Two lithium cells keep a robot's position memory alive. They sit behind a window in the connector plate at its foot, and the fitter changes them there every few years. The window needs a lid.

From the window's middle: the opening is 70 x 44 mm, and four M4 threads run through the 6 mm plate at ±42 and ±18. The screws are M4 x 8 with 7 mm heads. Connectors and other screws leave a free field of 110 x 80 mm round the middle. The lid is bedded on liquid gasket and must keep out splashed coolant. Nothing loads it beyond the screws and a careless boot.

One per robot, 400 a year.

The lid is a flat piece of 2 mm mild steel, laser cut, deburred and painted. At 2 mm it leaves 6 mm of each M4 x 8 screw in the plate, which is the plate's full thickness, and the ends don't stick out toward the cells.

It measures 96 x 64, so it overlaps the window by 13 mm at the ends and 10 mm along the sides. That gives the liquid gasket a broad band all round. The screws stand beside the window's short ends, with their holes wholly on the overlap: the window ends at 35 mm and the holes begin at 39.7. The sealed band therefore passes inside them, and splash that creeps under the lid stops short of the window. The threads run right through the plate, though, and would lead splash past the band to the cells. So the screws are set with medium threadlocker, which fills the threads, and the fitter puts it on afresh whenever the cells are changed.

The lid keeps inside the free field of 110 x 80, so no connector has to come off first. The corners have a radius of 5 mm.

The part in build123d (millimetres):

```python
"""Battery lid."""

import math
from collections import namedtuple
from functools import cache
from build123d import *

LEAD_IN = 0.8
CLEAR = {3: 3.4, 4: 4.5, 5: 5.5, 6: 6.6, 8: 9, 10: 11, 12: 13.5, 16: 17.5, 20: 22}
HATCH_T = 2
LID_SIZE = (96, 64)
LID_PITCH = (84, 36)
UP = (0, 0, 1)


def grid(pitch, x=0, y=0):
    return [(x + i * pitch[0] / 2, y + j * pitch[1] / 2) for i, j in ((1, 1), (-1, 1), (-1, -1), (1, -1))]


def frame(at, out):
    """The plane through a point that faces out; its x runs along X, or along Y on a face that looks along X."""
    out = Vector(out).normalized()
    along = Vector(0, 1, 0) if abs(out.X) > 0.9 else Vector(1, 0, 0)
    return Plane(origin=at, x_dir=along - out * along.dot(out), z_dir=out)


def turned(profile):
    """A solid about Z from corners (r, z) or (r, z, chamfer)."""
    with BuildPart() as piece:
        with BuildSketch(Plane.XZ):
            with BuildLine():
                Polyline(*chamfered(profile), close=True)
            make_face()
        revolve(axis=Axis.Z)
    return piece.part


def chamfered(profile):
    points = []
    for k, (r, z, *size) in enumerate(profile):
        for other in (profile[k - 1], profile[(k + 1) % len(profile)]) if size else ():
            share = size[0] / math.hypot(other[0] - r, other[1] - z)
            points.append((r + (other[0] - r) * share, z + (other[1] - z) * share))
        if not size:
            points.append((r, z))
    return points


def tube(od, bore, z0, z1):
    return turned([(bore / 2, z0), (od / 2, z0), (od / 2, z1), (bore / 2, z1)])


def oblong(w, h, corner, x=0, y=0, angle=0):
    """A rounded rectangle as an outline; a corner of half the height makes it a slot or a disc."""
    def outline(inset=0):
        with BuildSketch() as shape:
            with Locations(Location((x, y), angle)):
                if w == h == 2 * corner:
                    Circle(corner - inset)
                elif h == 2 * corner:
                    SlotOverall(w - 2 * inset, h - 2 * inset)
                else:
                    RectangleRounded(w - 2 * inset, h - 2 * inset, max(corner - inset, 1))
        return shape.sketch
    return outline


def disc(d, x=0, y=0):
    return oblong(d, d, d / 2, x, y)


Cut = namedtuple("Cut", "kind out at size depth inner")


def drill_depth(cut):
    """How deep the drill's full diameter goes."""
    return cut.depth + {"tap": 2 * cut.inner, "ream": 1}.get(cut.kind, 0)


@cache
def cutter(kind, size, depth, inner):
    """The metal that one machined feature takes away, standing on its face."""
    cut = Cut(kind, UP, [], size, depth, inner)
    if cut.kind == "flat":
        with BuildPart() as slab:
            extrude(oblong(*cut.size, 10)(), amount=cut.depth)
        return slab.part
    r, deep = cut.size / 2, cut.depth
    if cut.kind == "tick":
        with BuildPart() as vee:
            with BuildSketch(Plane.XZ):
                Polygon((0, -deep), (2 * deep, deep), (-2 * deep, deep), align=None)
            extrude(amount=r, both=True)
        return vee.part
    if cut.kind in ("face", "spot", "back"):
        return tube(cut.size, cut.inner, 0, deep)
    if cut.kind == "bore":
        return turned([(0, 1), (r + LEAD_IN + 1, 1), (r, -LEAD_IN), (r, -deep), (0, -deep)])
    core = r - {"tap": cut.inner / 2, "ream": 0.1}.get(cut.kind, 0)
    step = [(r, -deep), (core, -deep)] if core < r else []
    return turned([(0, 1), (r, 1), *step, (core, -drill_depth(cut)), (0, -drill_depth(cut) - 0.6 * core)])


def machine(cuts):
    """Takes the machined features out of the part that is being built."""
    for kinds in (("face", "flat", "back"), ("bore", "spot"), ("drill", "tick"), ("tap", "ream")):
        if tools := [frame(at, cut.out) * cutter(*cut[:1], *cut[3:]) for cut in cuts.values() if cut.kind in kinds for at in cut.at]:
            add(tools, mode=Mode.SUBTRACT, clean=False)


Plate = namedtuple("Plate", "outline thickness cuts")


def pierced(outline, *holes):
    """A flat outline less its holes; each entry is an outline and the places where it is cut."""
    with BuildSketch() as blank:
        add(outline())
        for shape, places in holes:
            cutout = shape()
            with Locations(*places):
                add(cutout, mode=Mode.SUBTRACT)
    return blank.sketch


def battery_lid():
    return Plate(pierced(oblong(*LID_SIZE, 5), (disc(CLEAR[4]), grid(LID_PITCH))), HATCH_T, {})


piece = battery_lid()

with BuildPart() as part:
    extrude(piece.outline, amount=piece.thickness, dir=UP)
    machine(piece.cuts)

result = part.part
```
